This part carries a sweeping robot's keys and stop button, and locates its lift-off cover. Heights run from the channel floor on which it stands; lengths run from the stop button's centre.

- Channel: 69 mm between its walls. Free length: 133 mm ahead, 48 mm behind.
- Four 3.5 mm tapping screws from below: 34 mm ahead at ±24 mm, and 16 mm behind at ±19 mm.
- Stop button, for emergencies: 22.3 mm hole, 40 mm head. Its top stands 11 mm above the panel and goes down 4 mm when pressed.
- Six 15 mm keys, in two columns 23 mm apart and three rows 24 mm apart, centred 79 mm ahead. Their 46 × 72 mm mat is pressed up by a board to a height of 18.8 mm. Two 2.2 mm screws hold the board, 12 mm to either side of the keys' centre along the middle line.
- Cover: 3 mm skin, underside at 33.5 mm. Its opening is 58 mm wide, rounded about the button, and ends 122 mm ahead, with 5 mm corners. A bead lifts the skin by up to 4 mm across the front 16 mm of the opening. Another runs along the sides and round the back, its crest 48 mm from the middle and 45.5 mm high.

Cables enter at both ends. The button may be struck with 150 N. 400 a year.

One piece has to combine a collar, a panel, screw bosses and key openings from both sides. At 400 a year a mould for that is hard to justify, so it is printed in PA12 powder, which needs no supports or draft.

The body is 65 mm wide and fits the channel. At 33.5 mm it steps in, and the cover lies on this shoulder, except at the front end, where the bead arches over it. A collar rises 7 mm through the cover's opening with 0.3 mm of play all round, which locates it without a fastener.

The panel is 5.7 mm thick to take blows on the button, and lies sunk inside the collar. A panel that is flat throughout lies too deep for this button, whose top is then 5 mm below the collar's rim and 10 mm below the cover's rear bead: a flat hand may not press it. So the panel rises by 14 mm round the button, top and underside alike, to 2 mm below the collar's rim. This puts the button's top at 49.5 mm, and at 45.5 mm when pressed, level with the bead. The rise begins 28 mm ahead of the button's centre, which leaves a finger 19 mm behind the nearest key openings. A taller button on a flat panel is no sure way out: the channel's floor is then only 24.5 mm below the panel's top, and most such buttons reach deeper. The key openings are 15.8 mm, widened to 19 mm below for the keys' flexing skirts. Two small posts reach through the mat and stop the board, so the screws cannot crush the rubber. Four 9 mm bosses take the tapping screws; the rear two run on up to the raised underside. Notches in the end walls pass the cables.

CAD program (build123d, mm):

```python
"""Keypad housing. Its collar locates the rear cover, which lies on its shoulder.

The channel's floor is at z = 263.5, and the stop button's centre at y = 200; ahead is -y.
"""

import math
from build123d import *

SIDES = (-1, 1)
LOW = (Align.CENTER, Align.CENTER, Align.MIN)
HIGH = (Align.CENTER, Align.CENTER, Align.MAX)
DECK_Z = 300
SKIN = 3
RING_H = 4
PANEL_W = 58
PANEL_FRONT = 78
STOP_Y = 200


def corner_edges(corners):
    """The lines and arcs round corners (u, v, radius); the radius may be left off."""
    points, marks = [Vector(*corner[:2]) for corner in corners], []
    for k, (corner, p) in enumerate(zip(corners, points)):
        a, b, radius = (points[k - 1] - p).normalized(), (points[(k + 1) % len(points)] - p).normalized(), sum(corner[2:])
        half = math.radians(a.get_angle(b)) / 2
        marks.append((p + a * (radius / math.tan(half)), p + (a + b).normalized() * (radius / math.sin(half) - radius), p + b * (radius / math.tan(half))))
    edges = []
    for mark, after in zip(marks, marks[1:] + marks[:1]):
        if (mark[0] - mark[2]).length > 1e-6:
            edges.append(Edge.make_three_point_arc(*mark))
        if (mark[2] - after[0]).length > 1e-6:
            edges.append(Edge.make_line(mark[2], after[0]))
    return edges


def rounded(corners):
    """A flat outline with rounded corners."""
    face = Face(Wire(corner_edges(corners)))
    return face if face.normal_at().Z > 0 else Face(Wire(corner_edges(corners[::-1])))


def panel_outline(grow=0, front=PANEL_FRONT):
    half = PANEL_W / 2 + grow
    return rounded([(-half, front - grow, 5), (half, front - grow, 5), (half, STOP_Y + half, half), (-half, STOP_Y + half, half)])


X, Y, Z = Vector(1, 0, 0), Vector(0, 1, 0), Vector(0, 0, 1)
THIN = 1.5
ROOF_Z = 262
BOARD_T = 1.6
CHANNEL_Z = ROOF_Z + THIN
KEYS_Y = 121
KEY_PITCH = (23, 24)
MAT_Z = 281.5
PANEL_Z = 288
STOP_RISE = 14  # the panel rises round the stop button, which is level with the cover's rear bead even when pressed
STOP_FRONT = STOP_Y - PANEL_W / 2
MAT_ROOF = MAT_Z + 0.8  # the board squeezes the mat against it
KEYS = [(i * KEY_PITCH[0] / 2, j * KEY_PITCH[1]) for j in (-1, 0, 1) for i in SIDES]
MAT_HOLES = [(0, side * KEY_PITCH[1] / 2) for side in SIDES]


def seat(point, way):
    """Where a fastener's head bears; way points out of the work."""
    return Location(Plane(point, Y if abs(way.X) > 0.9 else X, way))


PANEL_SCREWS = [seat((side * x, y, ROOF_Z), -Z) for side in SIDES for x, y in ((24, 166), (19, 216))]
KEYPAD_SCREWS = [seat((x, KEYS_Y + y, MAT_Z - BOARD_T), -Z) for x, y in MAT_HOLES]


def pierce(places, d, reach=6):
    with Locations(*places):
        Cylinder(d / 2, 2 * reach, mode=Mode.SUBTRACT)


with BuildPart() as housing:
    extrude(Plane.XY.offset(CHANNEL_Z) * panel_outline(3.5), DECK_Z - SKIN - CHANNEL_Z)
    extrude(Plane.XY.offset(DECK_Z - SKIN) * panel_outline(-0.3), SKIN + RING_H)
    extrude(Plane.XY.offset(PANEL_Z) * panel_outline(-2.5), 20, mode=Mode.SUBTRACT)
    extrude(Plane.XY.offset(CHANNEL_Z) * panel_outline(0.5), MAT_ROOF - CHANNEL_Z, mode=Mode.SUBTRACT)
    extrude(Plane.XY.offset(PANEL_Z) * panel_outline(-1, STOP_FRONT), STOP_RISE)
    extrude(Plane.XY.offset(CHANNEL_Z) * panel_outline(-5, STOP_FRONT), MAT_ROOF + STOP_RISE - CHANNEL_Z, mode=Mode.SUBTRACT)
    with Locations(*((place.position.X, place.position.Y, MAT_ROOF) for place in PANEL_SCREWS[1::2])):  # the rear bosses run on up to the raised underside
        Cylinder(4.5, STOP_RISE, align=LOW)
    with Locations(*(place * Pos(0, 0, -THIN) for place in PANEL_SCREWS)):
        Cylinder(4.5, MAT_ROOF - CHANNEL_Z, align=HIGH)
        with Locations((0, 0, 0)):
            Cylinder(1.4, 14, align=HIGH, mode=Mode.SUBTRACT)
    with Locations(*((x, KEYS_Y + y, MAT_Z) for x, y in KEYS)):
        Cylinder(9.5, 3.5, align=LOW, mode=Mode.SUBTRACT)
        Cylinder(7.9, 10, align=LOW, mode=Mode.SUBTRACT)
    with Locations(*((x, KEYS_Y + y, MAT_Z) for x, y in MAT_HOLES)):  # the board is screwed up against these, through the mat
        Cylinder(2.5, MAT_ROOF - MAT_Z, align=LOW)
    pierce(KEYPAD_SCREWS, 1.7, 7)
    pierce([Pos(0, STOP_Y, PANEL_Z + STOP_RISE)], 22.3)  # IEC 60947-5-1, D22
    with Locations((0, PANEL_FRONT - 2, CHANNEL_Z)):  # cable ways
        Box(30, 8, 14, align=LOW, mode=Mode.SUBTRACT)
    with Locations((0, STOP_Y + PANEL_W / 2, CHANNEL_Z)):
        Box(10, 12, 9, align=LOW, mode=Mode.SUBTRACT)

result = housing.part
```
